This is the middle body of a servo motor: it holds the stator, joins two end shields and carries off the winding's heat of about 70 W, partly into still air at 40 °C and partly through the shields and the motor's flange. Measured from its front face, the steel stator stack is 80.1 mm across and lies from 30 to 89.9 mm; it goes in from the front. A notch 2.7 mm wide, down to radius 38.5, runs along the stack's top and must end up facing upward. The shields stand 121 ± 0.05 mm apart, which helps to set the resolver, and the body is earthed through its end faces, which bear on them. Their spigots are 7 mm long, 80.96 mm across in front and 78.96 mm at the rear, and each carries an O-ring. A 3 mm dowel clocks each shield, 20 mm to the side and 41.5 mm below the axis. Four M5 tie screws run past on a 72 mm square. The stator reacts 9 N m, with the body at up to 105 °C. A rating plate 47.5 by 102 mm goes on top. The body may be 110 mm wide and high. We build 400 a year.

Ribs along the whole length and one constant outline suit an extrusion in 6063-T6, sawn a little long, faced square to 121 ± 0.05 mm and painted. The end faces and the bore are masked and stay bare: paint on the ends would cut the body off from earth. The corners stay open for the tie screws. The top is flat between two low beads, which frame the rating plate. At 105 °C the outside, taken as a plain box of 0.046 m², gives off about 0.046 × 15 × 65 = 45 W by convection and radiation. The ribs add a little; the rest must leave through the shields and the flange.

The bore steps down from the front: 81, 80, then 79 mm. The stack therefore passes the front seat freely and stops on the last step at 89.9 mm. All three are bored in one chucking, so the shields line up with the stator.

The 80 mm seat is 0.10 mm under the stack. At 150 °C it opens by 80 × 23.4 × 10⁻⁶ × 130 = 0.24 mm, and the stack drops in. At 105 °C about 0.02 mm of interference remains.

An M4 hole on top, 34 mm from the front, takes a dog-point screw for the notch. The bore is eased up to 33 mm, so the stack can still be turned until the dog finds it. The profile's wall is about 4.7 mm at its thinnest, beside the side grooves.

The model, in CadQuery:

```python
"""Housing."""

from math import radians, tan
import cadquery as cq

DRILL_ANGLE = 140
DOWEL_D, DOWEL_SEAT_D, DOWEL_LENGTH, DOWEL_OUT = 3, 2.98, 10, 3
HOUSING_AT = 42
HOUSING_L, HOUSING_W, HOUSING_TOP = 121, 93, 48
AXIS_HEIGHT = 49  # over the ribs
BEAD_X, BEAD_W = 24.5, 2
FIN_X, FIN_T = 30.5, 2.5
FIN_LIP_X, FIN_LIP_Y = 36, 44
LEDGE_Y = 32
GROOVE_FLOOR, SIDE_GROOVE_W = 37, 4.5
FRONT_SEAT_D = 81
REAR_SEAT_D = 79
HOUSING_DOWEL = (20, -41.5)
STATOR_SCREW = 4
STATOR_SCREW_AT = 76
STATOR_SEAT_AT = STATOR_SCREW_AT - 1
STATOR_D = 80
STACK_AT = 72
SHEET_T, SHEETS = 0.35, 171
NOTCH_FLOOR = 38.5
STACK_L = SHEETS * SHEET_T
STACK_END = STACK_AT + STACK_L


def mirrored(half):
    """An outline from its right half, which runs from bottom to top."""
    return half + [(-x, *rest) for x, *rest in reversed(half)]


def outline(corners):
    """A face through corners (x, y, radius)."""
    face = cq.Face.makeFromWires(cq.Wire.makePolygon([cq.Vector(x, y) for x, y, _ in corners], close=True))
    for size in sorted({r for _, _, r in corners}):
        marked = [cq.Vector(x, y) for x, y, r in corners if r == size]
        vertices = [v for v in face.Vertices() if any((v.Center() - m).Length < 1e-4 for m in marked)]
        face = face.fillet2D(size, vertices)
    return face


def turned(corners):
    """A turned piece from its half section through corners (diameter, z)."""
    return cq.Workplane("XZ").polyline([(d / 2, z) for d, z in corners]).close().revolve(360, (0, 0, 0), (0, 1, 0))


def point_of(d):
    return d / 2 / tan(radians(DRILL_ANGLE / 2))


def dowel_hole():
    """A reamed blind hole, from z = 0 down."""
    depth, pilot = DOWEL_LENGTH - DOWEL_OUT, DOWEL_D - 0.2
    return turned([(0, 0), (DOWEL_D + 0.4, 0), (DOWEL_SEAT_D, -0.2), (DOWEL_SEAT_D, -depth), (pilot, -depth), (pilot, -depth - 0.5), (0, -depth - 0.5 - point_of(pilot))])


HOUSING_QUARTER = [
    (HOUSING_W / 2, LEDGE_Y - FIN_T - SIDE_GROOVE_W, 0.8), (GROOVE_FLOOR, LEDGE_Y - FIN_T - SIDE_GROOVE_W, 1.5),
    (GROOVE_FLOOR, LEDGE_Y - FIN_T, 1.5), (HOUSING_W / 2, LEDGE_Y - FIN_T, 0.8), (HOUSING_W / 2, LEDGE_Y, 0.8),
    (FIN_X + FIN_T, LEDGE_Y, 1.5), (FIN_X + FIN_T, FIN_LIP_Y - 3.5, 1.5), (FIN_LIP_X, FIN_LIP_Y - 2, 0.8), (FIN_LIP_X, FIN_LIP_Y, 0.8),
    (FIN_X + BEAD_W, AXIS_HEIGHT, 0.8), (FIN_X, AXIS_HEIGHT, 0.8), (FIN_X, GROOVE_FLOOR, 1.5),
    (BEAD_X + BEAD_W, GROOVE_FLOOR, 1.5), (BEAD_X + BEAD_W, AXIS_HEIGHT, 0.8), (BEAD_X, AXIS_HEIGHT, 0.5), (BEAD_X, HOUSING_TOP, 0.4)]
HOUSING_OUTLINE = mirrored([(x, -y, r) for x, y, r in reversed(HOUSING_QUARTER)] + HOUSING_QUARTER)
HOUSING_BORE = [(FRONT_SEAT_D + 1.2, 0), (FRONT_SEAT_D, 1.5), (FRONT_SEAT_D, STATOR_SEAT_AT - HOUSING_AT - 2), (STATOR_D, STATOR_SEAT_AT - HOUSING_AT),
                (STATOR_D, STACK_END - HOUSING_AT), (REAR_SEAT_D, STACK_END - HOUSING_AT)]
HOUSING_REAR_MOUTH = [(REAR_SEAT_D + 1.2, HOUSING_L), (REAR_SEAT_D, HOUSING_L - 1.5)]

housing = (
    cq.Workplane(obj=cq.Solid.extrudeLinear(outline(HOUSING_OUTLINE), cq.Vector(0, 0, HOUSING_L)))
    .cut(turned([(0, 0)] + HOUSING_BORE + HOUSING_REAR_MOUTH[::-1] + [(0, HOUSING_L)]))
    .cut(dowel_hole().rotate((0, 0, 0), (1, 0, 0), 180).translate((*HOUSING_DOWEL, 0)))
    .cut(dowel_hole().translate((*HOUSING_DOWEL, HOUSING_L)))
)
housing = (
    housing.copyWorkplane(cq.Workplane("ZX", origin=(0, HOUSING_TOP, 0)))
    .pushPoints([(STATOR_SCREW_AT - HOUSING_AT, 0)])
    .cskHole(STATOR_SCREW, STATOR_SCREW + 0.4, 90, HOUSING_TOP - NOTCH_FLOOR)
)

result = housing
```
